Design the bracket that stands a micro servo on a walking robot's foot. Datum: the foot's top face, on the centreline of the servo's case.
- The servo lies on its side with its shaft pointing forward. Its case, 23 mm wide and 12.2 mm high, is centred 18.5 mm up and passes through the bracket. Its ears bear on the back, with M2 screws at x = ±14.
- The shaft is 5.4 mm to one side of the centreline. Leg parts sweep round it at a radius of 27.5 mm.
- The foot is 3 mm thick, with slots 9.25 x 3.25 mm at x = ±13 and an M3 x 10 screw coming up at x = 0.
- The servo can stall at 0.18 N m.
- Pupils assemble it with hand tools, and should see the servo.

Make 4,000 a year.

A flat plate is enough here, because the servo brings its own flange. The upright is 3 mm clear acrylic, laser-cut, 35 mm wide and 29 mm high.

The window is 23.3 x 12.5 mm, so the case itself bears on its edges when the motor stalls and the two M2 screws mainly hold the ears flat. The screw spacing leaves just 1.25 mm between each 2.2 mm hole and the window; that comes with the servo, and it is why those screws are only finger-tight.

Two 9 mm tabs at the outer edges stand in the foot's slots and locate the plate. A nut in a cross slot between them draws it down. If the preload has faded, a stall tips the plate about its lower edge, 8.4 mm from the screw, which then pulls 0.18 / 0.0084 = 21 N. The slot ends 8 mm up, above the screw's 7 mm, and 4.25 mm of sheet remains under the window.

With its top corners rounded to 2 mm, the upright reaches 24.6 mm from the shaft and clears the leg by 2.9 mm.

CAD program (CadQuery, mm):

```python
"""Servo upright, drawn lying on its back: y is up from the foot's top face, and z is forward."""

import cadquery as cq

SHEET = 3  # cast sheet; each lot is measured, and the slots follow it
LEAD_IN = 0.3
M3_HOLE = 3.2
M2_HOLE = 2.2
FOOT_NUT_NECK = 3.5
NUT_SLOT_DEPTH = 8
NUT_POCKET, NUT_RELIEF_R = (5.7, 2.6), 0.4
EAR_HOLES = 28
SERVO_WINDOW = (23.3, 12.5)
UPRIGHT_W, UPRIGHT_H, UPRIGHT_R, UPRIGHT_TAB = 35, 29, 2, 9
ANKLE_RISE = 18.5  # the ankle axis over the foot plate


def pair(x, y):
    return [(-x, y), (x, y)]


def nut_slot(neck):
    """The cross slot for an M3 screw and its nut, rising from a plate's edge."""
    screw = cq.Workplane("XY").center(0, NUT_SLOT_DEPTH / 2).rect(M3_HOLE, NUT_SLOT_DEPTH).extrude(SHEET)
    nut = cq.Workplane("XY").center(0, neck + NUT_POCKET[1] / 2).rect(*NUT_POCKET).extrude(SHEET)
    relief = (
        cq.Workplane("XY")
        .center(0, neck + NUT_RELIEF_R)
        .slot2D(NUT_POCKET[0] + 2 * NUT_RELIEF_R, 2 * NUT_RELIEF_R)  # rounds the two loaded corners
        .extrude(SHEET)
    )
    return screw.union(nut).union(relief)


plate = (
    cq.Workplane("XY")
    .box(UPRIGHT_W, UPRIGHT_H, SHEET, centered=(True, False, False))
    .edges("|Z and >Y")
    .fillet(UPRIGHT_R)
)

# tabs through one sheet, with a lead-in at their corners
tabs = (
    cq.Workplane("XY")
    .pushPoints(pair((UPRIGHT_W - UPRIGHT_TAB) / 2, -SHEET / 2))
    .rect(UPRIGHT_TAB, SHEET)
    .extrude(SHEET)
)
plate = plate.union(tabs).edges("|Z and <Y").chamfer(LEAD_IN)

plate = plate.cut(nut_slot(FOOT_NUT_NECK))

window = cq.Workplane("XY").center(0, ANKLE_RISE).rect(*SERVO_WINDOW).extrude(SHEET)
ears = cq.Workplane("XY").pushPoints(pair(EAR_HOLES / 2, ANKLE_RISE)).circle(M2_HOLE / 2).extrude(SHEET)

result = plate.cut(window).cut(ears)
```
